- Closes and stiffens the end of a folded steel deck, and takes the bolts of a step.
- Deck, inside: 293 mm wide and 46 mm high from the tread's underside to its turned-in lips; inside corners 4 mm radius. The part is welded in, flush with the deck's end.
- Step: two M12 bolts, 89 mm each side of the centre, at the deck's mid-height.
- Load: a 1,200 N man on the step's rung, 136 mm out from the end.
- The deck has one at each end, and the two must be interchangeable: 800 a year.
- Wet boots, mud and fertiliser.

The man twists the end with 1,200 N × 0.136 m = 163 Nm, or 82 Nm at each bolt. The thin deck edge could not take that, but a plate held along the tread and the lips can. If about 100 mm of width works at each bolt, 6 mm plate has 600 mm³ and stands at about 140 MPa, even if the tread's edge takes the whole twist. I use S355, like the deck.

The plate is 292.4 by 45.4 mm. It lies against the tread, with 0.3 mm of play at each side and 0.6 mm at the lips, so it slides in without force and the gaps are small enough to weld. Its corners match the deck's 4 mm bends.

Two 13.5 mm holes sit symmetrically, so either plate fits either end. It needs only laser cutting and tumbling.

CAD program (FreeCAD, mm):

```python
"""Platform end."""

import FreeCAD as App
import Part
from FreeCAD import Vector

THIN = 3
PLATE = 5
THICK = 6
S355_R = {2.5: 4, THIN: 6, PLATE: 9.5}  # inside radius of a cold bend in S355, by thickness
HOLE = {6: 6.6, 8: 9, 10: 11, 12: 13.5}
DECK_W = 298
DECK_H = 51
DECK_T = 2.5
DECK_FIT = 0.6
STEP_BOLT_X = 89


def pair(x, y=0):
    return [(x, y), (-x, y)]


width = DECK_W - 2 * DECK_T - DECK_FIT
height = DECK_H - 2 * DECK_T - DECK_FIT

# it lies against the tread, with play at the sides and lips
plate = Part.makeBox(width, THICK, height, Vector(-width / 2, -THICK / 2, DECK_FIT / 2 - height / 2))
corners = [e for e in plate.Edges if abs(e.tangentAt(e.FirstParameter).y) > 0.99]
plate = plate.makeFillet(S355_R[DECK_T], corners)

holes = [
    Part.makeCylinder(HOLE[12] / 2, THICK, Vector(x, 0, z), Vector(0, side, 0))
    for x, z in pair(STEP_BOLT_X)
    for side in (-1, 1)
]

result = plate.cut(holes)
Part.show(result)
```
